On a duct trolley, a slider carries a brush up and down two upright posts. For tall ducts each post must be made longer on site. Heights count from the post's top face.

- Post: 10 mm in diameter, top edge chamfered 0.5. In its top, a 6.0 mm bore 3 mm deep (mouth 6.6), then an M5 thread down to 13 mm.
- Slider: closest bore 10.1 mm. It must pass the joint without catching.
- The brush axis must reach 110 mm, and at the posts the slider stands 5 mm above it.
- A 15 mm washer and an M5 x 10 screw close the top.
- Load: up to 27 N in any direction, at 110 mm.
- Fitted and tightened without a spanner; used in dust and handled often.
- 600 a year.

A thread alone centres poorly, and a step at the joint would catch a slider with 0.1 mm of play. So a 5.96 mm pilot, 2.5 mm long, sits above the M5 stub and enters the post's 6 mm bore. The surfaces then meet within 0.02 mm, with a 0.5 mm chamfer on each side.

The length is 110 + 5 = 115 mm, and the top has its own M5 thread for washer and screw.

The load bends the joint with 27 x 110 = 2970 N mm. To keep the shoulder shut, the stub must clamp with about 1700 N. That takes 1.7 N m of tightening and puts 150 MPa in the 3.8 mm relief, within what 303 stands. A 3 mm cross hole, 25 mm below the top, takes a pin for this.

Bright stainless bar already has the sliding surface. It is turned only at its ends, and needs no coating that the slider would scrape off.

CAD program (OpenSCAD, mm):

```openscad
// Post extension. Its pilot keeps it flush with the post, so that the slider runs across the joint; the top takes the cap.

$fn = 96;
eps = 0.01;

POST_D = 10;
EXTENSION_L = 115;
POST_TAP = 13;
POST_PILOT = 6;
PILOT_DEPTH = 3;
PILOT_PLAY = 0.04;
STUB_L = 11;
STUB_RELIEF = 2;
TOMMY_HOLE = 3;
TOMMY_AT = 25;

// Half section of a round piece from [diameter, z] corners.
module half_section(points) {
    polygon([for (p = points) [p[0] / 2, p[1]]]);
}

function drill_point(d) = d / 2 / tan(59);

POST_DRILL = [4.2, POST_TAP + 3];

// A blind hole below z = 0.
module tapped_hole(size, thread, d, depth) {
    rotate_extrude()
        half_section([
            [0, eps], [size, eps], [size, -thread], [d, -thread],
            [d, -depth], [0, -depth - drill_point(d)]
        ]);
}

PITCH = 0.8;  // M5

function relief_d(size) = size - 1.5 * PITCH;

PILOT_L = PILOT_DEPTH - 0.5;

pilot = POST_PILOT - PILOT_PLAY;

module extension() {
    difference() {
        rotate_extrude()
            half_section([
                [0, -STUB_L], [3.8, -STUB_L], [5, 0.6 - STUB_L],
                [5, -PILOT_L - STUB_RELIEF], [relief_d(5), -PILOT_L - STUB_RELIEF],
                [relief_d(5), -PILOT_L], [pilot, -PILOT_L], [pilot, 0],
                [POST_D - 1, 0], [POST_D, 0.5],
                [POST_D, EXTENSION_L - 0.5], [POST_D - 1, EXTENSION_L], [0, EXTENSION_L]
            ]);
        translate([0, 0, EXTENSION_L])
            tapped_hole(5, POST_TAP, POST_DRILL[0], POST_DRILL[1]);
        translate([0, 0, EXTENSION_L - TOMMY_AT])
            rotate([0, 90, 0])
                cylinder(d = TOMMY_HOLE, h = 2 * POST_D, center = true);
    }
}

extension();
```
